Hold one M18 proximity sensor under the edge of a moving shelf. Six per machine, 120 a year.

The shelf is 15 mm thick with a milled upright edge; measure from that edge outward and from the shelf's top down. The sensor is 55 mm long, points downward, and is clamped by a thin nut on each side of whatever holds it, 24 mm across flats and 4 thick. It has two possible places: 32 mm out with its face 116 mm down, or 72 mm out with its face 131 mm down. The same part must serve both.

Steel targets pass below at up to 1 m/s, the highest of them 120 mm down and reaching under the inner place only. The sensor's gap is 4 mm and should not change when the carriage brakes. Some oil mist.

An angle, folded once from 5 mm S235 sheet, hangs from the shelf's edge and offers a level leg with two 18.5 mm holes, 32 and 72 mm out. One is used and the other stays empty, which costs less than keeping two parts.

The leg's underside is 108 mm below the shelf's top. That leaves 12 mm over the highest target. The inner sensor stands out 8 mm below the leg, just enough for its 4 mm nut, and the outer one 23 mm. The nuts set the exact gap.

The leg reaches 92 mm, 20 mm past the outer hole, so a nut 28 mm across its corners sits fully on it. The inner nut clears the bend by 7 mm.

Two M6 screws, 26 mm apart, go into the middle of the shelf's edge. The part is 50 mm wide, and with the 5 mm sheet that keeps the light sensor steady. The milled edge makes it hang square.

The part in CadQuery (millimetres):

```python
"""Sensor hanger."""

import cadquery as cq


def pair(half, middle=0):
    return (middle - half, middle + half)


CLEAR = {5: 5.5, 6: 6.6, 8: 9, 10: 11, 12: 13.5, 16: 17.5, 20: 22, 24: 26}
SHELF_T = 15
SHELF_EDGE = -170
SHEET_T = 5
SENSOR_D = 18
SENSOR_LANES = (-202, -242)
HANGER_W, HANGER_H, HANGER_REACH, HANGER_SCREWS = 50, 108, 92, pair(13)
HANGER_OUTLINE = [
    (0, 0),
    (0, -HANGER_H),
    (-HANGER_REACH, -HANGER_H),
    (-HANGER_REACH, SHEET_T - HANGER_H),
    (-SHEET_T, SHEET_T - HANGER_H),
    (-SHEET_T, 0),
]


def bend_radius(thickness):
    return thickness if thickness < 3 else 1.2 * thickness


def make_sensor_hanger():
    inside = cq.selectors.NearestToPointSelector((0, -SHEET_T, SHEET_T - HANGER_H))
    outside = cq.selectors.NearestToPointSelector((0, 0, -HANGER_H))
    return (
        cq.Workplane("YZ")
        .polyline(HANGER_OUTLINE)
        .close()
        .extrude(HANGER_W / 2, both=True)
        .edges(inside)
        .fillet(bend_radius(SHEET_T))
        .edges(outside)
        .fillet(bend_radius(SHEET_T) + SHEET_T)
        .copyWorkplane(cq.Workplane("XZ"))
        .pushPoints([(x, -SHELF_T / 2) for x in HANGER_SCREWS])
        .circle(CLEAR[6] / 2)
        .cutBlind(SHEET_T)
        .copyWorkplane(cq.Workplane("XY", origin=(0, 0, -HANGER_H)))
        .pushPoints([(0, y - SHELF_EDGE) for y in SENSOR_LANES])
        .circle((SENSOR_D + 0.5) / 2)
        .cutBlind(SHEET_T)
    )


result = make_sensor_hanger()
```
